A robot arm of 2850 kg is moved by fork truck. A pocket on each side of its column takes one fork.

- Fork section 150 x 50 mm, lying flat; support it over at least 550 mm.
- Each pocket carries about 14 kN at rest.
- It is joined to an upright plate 25 mm thick, with gussets above it.
- Besides two bolts above the pocket, two M16 screws hold that plate to the column, 130 mm either side of the pocket's middle and 10 mm above its centreline. Their 24 mm heads stand 5 mm out of the plate, must be tightened with the pocket in place, and must not touch the fork.
- A clamp with an M8 stud 8 mm long sits on top, 130 mm from the middle and 50 mm outboard of the centreline.
- Hands and hoses come near the ends. Wet floors.
- 400 a year.

Rectangular tube is already a pocket. The size 200 x 80 mm with a 6 mm wall leaves 188 x 68 mm inside, so the driver has 38 mm to spare in width and 18 in height. At 660 mm it supports the fork well beyond the 550 asked.

The screws behind it set the holes. Two 25 mm holes go through both side walls. A head passes through the outer wall and sinks into the inner one, and since it stands out 5 mm in a 6 mm wall, the fork slides past it.

S235 welds easily to the plate and gussets. The roof takes the fork's push between its corners, so a loaded lift should confirm it.

The clamp's 8 mm stud is too long for the 6 mm roof: at full length it would stand 2 mm into the pocket, where the lifting fork would bear on it. So it is cut to 5 mm and deburred before the clamp is fitted, which leaves its end 1 mm inside the roof.

The tube is sawn to length, drilled in a jig and tapped M8 for the clamp. Its end edges are broken by 0.4 mm for the hands, and the welded pocket is zinc-plated.

The model, in FreeCAD:

```python
"""Fork pocket, drawn from its middle with its length along Z, Y up and the outboard side toward -X."""

import FreeCAD as App
import Part
from FreeCAD import Vector

POCKET_SPAN = 130
POCKET_HEEL = 62
TUBE_WALL = 6
POCKET = (200, 80, 660)
# The clamp's stud is cut to 5 before fitting, so that it ends inside the roof, clear of the fork
POCKET_CLAMP, POCKET_DROP = Vector(-50, POCKET[1] / 2, POCKET_SPAN), 72
HEEL_SCREWS, HEEL_SINK = (-POCKET_SPAN, POCKET_SPAN), 25
EDGE_BREAK = 0.4


def hand_rims(face):
    """The outline, and the windows that a hand goes into."""
    return [wire for wire in face.Wires if wire.Length > 300]


def break_edges(part):
    top = part.BoundBox.ZMax
    ends = [face for face in part.Faces if abs(abs(face.CenterOfMass.z) - top) < 0.01]
    return part.makeChamfer(EDGE_BREAK, [edge for face in ends for rim in hand_rims(face) for edge in rim.Edges])


def rounded_bar(wide, high, long, radius):
    bar = Part.makeBox(wide, high, long, Vector(-wide / 2, -high / 2, -long / 2))
    return bar.makeFillet(radius, [edge for edge in bar.Edges if edge.BoundBox.ZLength > long / 2])


def make_tube(wide, high, long):
    outside = rounded_bar(wide, high, long, 2 * TUBE_WALL)
    inside = rounded_bar(wide - 2 * TUBE_WALL, high - 2 * TUBE_WALL, long, TUBE_WALL)
    return outside.cut(inside)


pocket = break_edges(make_tube(*POCKET))

holes = [Part.makeCylinder(8 / 2, TUBE_WALL + 3, POCKET_CLAMP, Vector(0, -1, 0))]
for z in HEEL_SCREWS:
    start = Vector(-POCKET[0] / 2, POCKET_DROP - POCKET_HEEL, z)
    holes.append(Part.makeCylinder(HEEL_SINK / 2, POCKET[0] + 10, start, Vector(1, 0, 0)))

result = pocket.cut(holes)
Part.show(result)
```
